Design one small plate that does two jobs in the welded base of a 750 kg machine, four times each.

As a foot, it is welded under a skid's sole, which is 100 mm wide and 10 mm thick. An M12 levelling screw comes down through the sole 32 mm from its outer edge and must find its thread here. A foot may carry 4 kN when the machine rocks.

As a lug, it stands out level from a skid's inner face and takes an M12 bolt that holds the cabinet down, 32 mm from that face. A frame rail runs out from the same face, with its side 37.5 mm from the bolt's axis; on some corners the rail is to the left, on others to the right. If the frame isn't flat, one lug may carry 3 kN.

Weldable and painted; 480 a year.

Both jobs want an M12 thread 32 mm from one edge, so one piece can serve all eight places. It is S235 flat bar, 100 x 75 x 12 mm, sawn and tapped right through.

The 100 mm length matches the skid's sole. The 75 mm width puts the thread on the centre line, 37.5 mm from either side, so a lug touches the frame rail whether that is on its left or its right, and can be welded along two edges.

A thickness of 12 mm gives the screw more thread than a standard M12 nut, which is 10.8 mm high. It also carries the lug's load on the skid weld alone: 3000 N x 32 mm over a section of 75 x 12² / 6 = 1800 mm³ is 53 N/mm², well below the steel's 235.

The model, in OpenSCAD:

```openscad
// Pad. A foot under a skid, and a lug for the cabinet's bolt.

$fn = 96;

PAD = [100, 75, 12];
PAD_HOLE = 32;
HOLE_D = 12;
eps = 0.01;

difference() {
    translate([0, -PAD[1] / 2, 0])
        cube(PAD);
    translate([PAD_HOLE, 0, -eps])
        cylinder(d = HOLE_D, h = PAD[2] + 2 * eps);
}
```
